- Foot of the mast that carries a serving robot's upper body and trays. Datum: the robot's axis; x to its left, y to its rear.
- Stands on four posts with M6 threads at (±138, −115) and (±160, 115).
- Carries four 20 mm square steel tubes, centred on a 158 mm radius at 45° to the axes and closed at their tops. They are coated together with this part.
- Electronics lie 140 mm below; hands and looms must reach them from above.
- A hex key must pass down to screws at (±162, 0).
- Holds a panel socket with a 34 × 14 mm body, long side along y, centred at (−150, 50), with two M3 screws 48 mm apart.
- Load: up to 230 N through one front post when the robot is shoved.
- 300 a year.

Tubes have to be welded to it and threads cut in it, so I take 4 mm S235 plate, laser-cut and left flat. It measures 350 × 262 mm, which takes in all posts and tube feet.

The middle is open, 250 × 170 mm with 50 mm corner radii, for hands and looms. What remains is a frame at least 46 mm wide. A front post stands 26 mm from the nearest tube, so 230 N bends the plate with 6 N m. On 46 mm of width that is about 49 MPa.

Each tube gets a 6 mm hole under it: closed tubes need a vent for welding and coating. Two 10 mm holes let the key through at x = ±162. The socket sits in a 34.6 × 14.6 mm cutout with a tapped M3 hole at each end; 4 mm of steel gives eight turns of thread, so no nuts are needed underneath.

The model, in CadQuery:

```python
"""Upper deck."""

import cadquery as cq

FRONT = -1
REAR = 1
CORNERS = ((1, -1), (-1, -1), (1, 1), (-1, 1))
CLEAR = {3: 3.4, 4: 4.5, 5: 5.5, 6: 6.6}
POST_AT = {FRONT: (138, 115), REAR: (160, 115)}
TOP_T = 4
TOP_SIZE = (350, 262)
TOP_WINDOW = (250, 170, 50)
SKIRT_PLUG_AT, DRIVER_WAY = (-150, 50), 10  # middle of the panel socket, and diameter of the two holes for the hex key
MAST_FOOT_R = 158
WAIST_PLUG = (34, 14)
WAIST_PLUG_SCREWS = 48
ROD_X = 162


def post_spots():
    return [(x * POST_AT[y][0], y * POST_AT[y][1]) for x, y in CORNERS]


def skirt_socket_spots():
    return [(SKIRT_PLUG_AT[0], SKIRT_PLUG_AT[1] + way * WAIST_PLUG_SCREWS / 2) for way in (FRONT, REAR)]


window = (
    cq.Workplane("XY")
    .box(TOP_WINDOW[0], TOP_WINDOW[1], TOP_T, centered=(True, True, False))
    .edges("|Z")
    .fillet(TOP_WINDOW[2])
)
socket = (
    cq.Workplane("XY")
    .box(WAIST_PLUG[1] + 0.6, WAIST_PLUG[0] + 0.6, TOP_T, centered=(True, True, False))
    .edges("|Z")
    .fillet(0.5)
    .translate((*SKIRT_PLUG_AT, 0))
)

deck = (
    cq.Workplane("XY")
    .box(*TOP_SIZE, TOP_T, centered=(True, True, False))
    .edges("|Z")
    .fillet(15)
    .cut(window)
    .faces(">Z")
    .workplane(origin=(0, 0, 0))
    .pushPoints(post_spots())
    .hole(CLEAR[6])
    .polarArray(MAST_FOOT_R, 45, 360, 4)
    .hole(6)  # vents the uprights
    .pushPoints([(-ROD_X, 0), (ROD_X, 0)])
    .hole(DRIVER_WAY)
    .cut(socket)
    .pushPoints(skirt_socket_spots())
    .hole(3)
)

result = deck
```
